In a screw terminal, this piece clamps a conductor against a fixed contact tail as an M5 screw is turned to 2 N·m. The tail is 6 mm wide and 0.8 thick, and the screw's tip stands on its front. The conductor goes behind the tail: a 5 × 1.5 mm busbar tooth, the same tooth with a 6 × 2 mm blade on it, or a 2.6 mm square ferrule. The piece slides in a plastic pocket 12.9 mm wide, 10 long and 16.4 high, which also stops it turning. The pocket's floor is 7.4 mm behind the tail's back. The screw pulls with about 2 kN. The terminal sits in dry air at up to 80 °C, and 160,000 are needed a year.

The piece is a closed loop: the screw pushes on the tail, and the loop's floor comes up against the conductor. Strip wrapped on a multi-slide suits 160,000 a year and wastes little.

The strip is 2 mm DC01, 9.6 mm long in the pocket and 12.4 wide outside. The inside is 8.4 mm wide and 6 high. Less the tail, that leaves 5.2 mm for a thickest conductor of 3.5.

The ends overlap on top, and the M5 thread runs through both. One layer would give 2.5 pitches; two give five.

At 2 N·m the pull is about 2 / (0.2 × 0.005) = 2,000 N. With its ends held, the floor sees roughly 2,000 × 10.4 / 8 / 6.4 = 406 MPa, and the tapped laps no less. Soft DC01 would yield, so the cage is case-hardened after tapping, then zinc plated. Within four hours of plating it is baked at about 200 °C, or the hydrogen taken up could crack the hard case under the screw's steady pull. The tightening torque is to be tested.

The model, in build123d:

```python
"""Terminal cage. The screw stands on the contact tail and draws the cage's floor up against the conductor."""

from build123d import *

SHOULDER = 44
CAGE_T, CAGE_L, CAGE_BEND = 2, 9.6, 1
CAGE_LOOP = [(3.4, 7), (-5.2, 7), (-5.2, -1), (5.2, -1), (5.2, 9.05), (-4.6, 9.05)]  # middle line of the strip (x, z), z from the face of its rising floor
SCREW_D = 5
CUT = Mode.SUBTRACT


def disc(d, at=((0, 0),)):
    with BuildSketch() as s, Locations(*at):
        Circle(d / 2)
    return s.sketch


def strip(points, t, radius):
    """Section of a bent strip, from its middle line and its inner bend radius."""
    with BuildSketch() as s:
        with BuildLine():
            FilletPolyline(*points, radius=radius + t / 2)
        trace(line_width=t)
    return s.sketch


def pull(sketch, start, end, draft=0, mode=Mode.ADD, plane=Plane.XY):
    """Extrudes a sketch from start to end along the plane's normal, narrowing by the draft."""
    with BuildPart() as prism:
        for face in sketch.faces():
            extrude(face if face.normal_at().Z > 0 else -face, abs(end - start), taper=draft)
    solid = prism.part if end > start else prism.part.mirror(Plane.XY)
    add(plane.offset(start).location * solid, mode=mode)


with BuildPart() as p:
    pull(strip(CAGE_LOOP, CAGE_T, CAGE_BEND), -CAGE_L / 2, CAGE_L / 2, plane=Plane.XZ)
    pull(disc(SCREW_D), 1, SHOULDER, mode=CUT)  # M5 through both laps

result = p.part
```
